The cable connector of an excavator pedal actuator is screwed to a printed, painted nylon wall, and hose water must not get in behind its flange. Design the seal for that joint.

From the connector's centre: the flange is 30.2 mm square with 3 mm corners. Four M3 screws stand on a square of 23 mm pitch; they pass through 3.4 mm holes in the wall into a nut plate inside, and a bonded seal under each head keeps water out of the flange's holes. A barrel of 19 mm diameter passes through the wall. The screws are tightened to 0.7 N m and nothing else limits the squeeze. Expect oil, mud and summer heat on a machine's floor. 200 a year.

Oil and water together suit nitrile rubber. As a flat piece it needs no tool: it is cut from sheet by laser.

The outline follows the flange, 30.2 mm square with 3 mm corners, so nothing sticks out for a hose jet to lift. The middle hole is 19.6 mm, which clears the barrel by 0.3 mm all round. The screw holes are 3.4 mm.

Between the barrel's hole and each screw hole 4.8 mm of rubber remains. That ring can't do the sealing alone, because water that reached a screw hole would run through the wall beside the screw. The rubber outside the screw holes has to stop it. There it is 1.9 mm wide at its narrowest (15.1 - 11.5 - 1.7), right beside the screws, where the flange presses hardest, so these edges must be cut clean and lie on a smooth wall.

The sheet is 1 mm thick. The screws should squeeze it to about 0.8 mm, or 20%, which takes up the grain of a printed wall. A much thicker sheet would bulge out under the flange, as no metal stop limits the screws.

CAD program (OpenSCAD, mm):

```openscad
// Connector gasket.

$fn = 96;

CLEAR_M3 = 3.4;
WALL = 3;
FLANGE_SQUARE = 30.2;
FLANGE_PITCH = 23;
PORT_HOLE = 19.6;
PORT_GASKET_T = 1;

module port_holes(screw = CLEAR_M3) {
    circle(d = PORT_HOLE);
    for (x = [-1, 1], y = [-1, 1])
        translate([x * FLANGE_PITCH / 2, y * FLANGE_PITCH / 2])
            circle(d = screw);
}

module gasket() {
    linear_extrude(height = PORT_GASKET_T)
        difference() {
            offset(r = WALL)
                square(FLANGE_SQUARE - 2 * WALL, center = true);
            port_holes();
        }
}

gasket();
```
